The fixed base of a small robot arm; heights are from its underside, radii from the turning axis. It bolts to a steel plate with four M10 on a 150 mm square and two 6 mm dowels, 78 mm to either side. Two 8 mm holes in the plate, 70 mm before and behind the axis, let water through. At height 136 it carries a reducer: flange 107 mm, spigot 78 mm, eight M5 on 96 mm. The reducer's motor, up to 77.5 mm wide, hangs down to height 54. A 19 mm cable bundle winds round it at a radius of 65. Above turns a plate with its underside at 179 and a skirt of 89 mm inner radius down to 166. A rear cover, 126 x 160 mm, closes a connector space 122 mm behind the axis, by M4 screws at ±57.5 mm, heights 25 and 139. An end stop takes two M5 on top, 107.5 mm behind. Torque peaks at 165 Nm, turning or tipping. Water splashes; 25 a year.

Motor well, cable ring and connector space lie inside one another, which suits a casting. At 25 a year that means A356 in sand, laid on its side round one core, with 1.5° of draft to both sides.

The pedestal's wall runs from radius 48 to 55: the motor hangs inside, and the cables roll in the 21 mm ring between it and the 6 mm shell. A 26 mm hole brings the motor's leads out. The box behind has 12 mm side walls for the cover's screws and an 8 mm roof for the end stop's.

Tipping at 165 Nm pulls two M10 with 165 / 0.15 / 2 = 550 N each, so a foot with 13 mm under the heads is ample.

Against splash, a lip of 80 mm radius rises to 174, 8 mm up inside the skirt. Two 6 mm holes drain the floor, over those in the plate. Only the seats, bores, lip and screw faces are milled.

Without drilled holes the base could be neither bolted down nor drained, and without a flat the earth wire's lug would rock on the round pedestal. So it has the two drains; four 11 mm holes for the M10, counterbored 18 mm wide down to height 13; two reamed 6 mm holes, 6 mm deep, for the dowels; eight M5, 9.5 mm deep, for the reducer; four M4, 7.5 mm deep, for the cover; two M5 through the roof, 6 mm to either side of the middle, for the end stop; and one M4 through the pedestal's rear, at height 94, for the earth wire, with a flat 11 mm wide and 0.5 mm deep milled round it and left bare for the lug.

CAD program (CadQuery, mm):

```python
"""Arm base, with its drilled and tapped holes."""

import cadquery as cq

DRAFT = 1.5
FOOT = 180
FOOT_T = 13
SHELL_R = 82
SHELL_H = 164
BOX_X = -122
BOX_W = 128
PEDESTAL_Z = 136
LIP_R = 80
LIP_Z = 174
GEAR_PCD, GEAR_SCREW, GEAR_COUNT, GEAR_SPIGOT = 96, 5, 8, 78
LEAD_IN = 0.5  # chamfer of the seats, pilots and journals
PITCH = {4: 0.7, 5: 0.8}
TAP_DRILL = {4: 3.3, 5: 4.2}


def turned(points):
    """A contour of (radius, z) corners revolved about z."""
    return cq.Workplane("XZ").polyline(points).close().revolve(360, (0, 0, 0), (0, 1, 0)).val()


def drilled_depth(d, depth):
    """How deep a blind tapped hole is drilled at full size."""
    return depth + 2 * PITCH[d]


def tap(d, depth):
    """The cutter of a blind tapped hole that enters at the origin against z."""
    r, core, end = d / 2, TAP_DRILL[d] / 2, -drilled_depth(d, depth)
    return turned([(0, 0.5), (r, 0.5), (r, -depth), (core, -depth), (core, end), (0, end - 0.6 * core)])


def base_form():
    """Foot, round shell and the connector box at the rear."""
    foot = (
        cq.Workplane("XZ", origin=(0, 0, FOOT_T / 2))
        .rect(FOOT + 4, FOOT_T + 8)
        .extrude(FOOT / 2, taper=DRAFT)
        .mirror("XZ", union=True)
        .intersect(cq.Workplane("XY").box(2 * FOOT, 2 * FOOT, FOOT, centered=(True, True, False)))
    )
    box = cq.Workplane("XY").box(-40 - BOX_X, BOX_W, SHELL_H, centered=(False, True, False)).translate((BOX_X, 0, 0))
    shell = cq.Workplane("XY").circle(SHELL_R).extrude(SHELL_H)
    lip = cq.Workplane("XY").circle(LIP_R).extrude(LIP_Z)
    return shell.union(lip).union(box).union(foot)


def base_room():
    """The ring in which the harness rolls, the motor's well inside the pedestal, and the connector box."""
    ring = (
        cq.Workplane("XY", origin=(0, 0, 10))
        .circle(SHELL_R - 6)
        .circle(55)
        .extrude(PEDESTAL_Z - 10)
        .faces("<Z")
        .edges()
        .fillet(3)
    )
    top = cq.Workplane("XY", origin=(0, 0, PEDESTAL_Z)).circle(SHELL_R - 6).extrude(LIP_Z + 1 - PEDESTAL_Z)
    well = (
        cq.Workplane("XY", origin=(0, 0, -1))
        .circle(48)
        .extrude(PEDESTAL_Z - 18)
        .faces(">Z")
        .edges()
        .fillet(3)
    )
    box = (
        cq.Workplane("XY")
        .box(-60 - (BOX_X - 1), 104, SHELL_H - 18, centered=(False, True, False))
        .edges("|Y")
        .fillet(3)
        .translate((BOX_X - 1, 0, 10))
    )
    passage = cq.Workplane("YZ", origin=(-70, 0, 59)).circle(13).extrude(30)
    return ring.union(top).union(well).union(box).union(passage)


body = base_form().cut(base_room())

# bore for the reducer's spigot
r = GEAR_SPIGOT / 2
spigot = turned([
    (0, PEDESTAL_Z - 20),
    (r, PEDESTAL_Z - 20),
    (r, PEDESTAL_Z - LEAD_IN),
    (r + LEAD_IN, PEDESTAL_Z),
    (r + LEAD_IN, PEDESTAL_Z + 0.5),
    (0, PEDESTAL_Z + 0.5),
])
body = body.cut(cq.Workplane(obj=spigot))

# drains, over those in the plate
body = body.cut(cq.Workplane("XY", origin=(0, 0, -0.5)).pushPoints([(-70, 0), (70, 0)]).circle(3).extrude(11))

# dowels
dowel = turned([(0, -0.5), (3, -0.5), (3, 6), (0, 6 + 0.6 * 3)])
for y in (-78, 78):
    body = body.cut(cq.Workplane(obj=dowel.translate(cq.Vector(0, y, 0))))

# seats of the M10 heads
body = (
    body.copyWorkplane(cq.Workplane("XY", origin=(0, 0, FOOT_T + 4)))
    .rarray(150, 150, 2, 2)
    .cboreHole(11, 18, 4)
)

# reducer
reducer_tap = tap(GEAR_SCREW, 9.5)
body = body.cut(
    cq.Workplane("XY", origin=(0, 0, PEDESTAL_Z))
    .polarArray(GEAR_PCD / 2, 0, 360, GEAR_COUNT)
    .eachpoint(lambda loc: reducer_tap.moved(loc), True)
)

# rear cover
cover_tap = tap(4, 7.5)
rear = cq.Plane(origin=(BOX_X, 0, SHELL_H / 2), xDir=(0, 1, 0), normal=(-1, 0, 0))
body = body.cut(
    cq.Workplane(rear)
    .rarray(115, SHELL_H - 50, 2, 2)
    .eachpoint(lambda loc: cover_tap.moved(loc), True)
)

# end stop
body = body.cut(
    cq.Workplane("XY", origin=(0, 0, SHELL_H + 0.5)).pushPoints([(-107.5, -6), (-107.5, 6)]).circle(2.5).extrude(-9)
)

# flat for the earth wire's lug, left bare
body = body.cut(cq.Workplane("YZ", origin=(-56, 0, 94)).circle(5.5).extrude(1.5))
body = body.cut(cq.Workplane("YZ", origin=(-55, 0, 94)).circle(2).extrude(7.5))

result = body
```
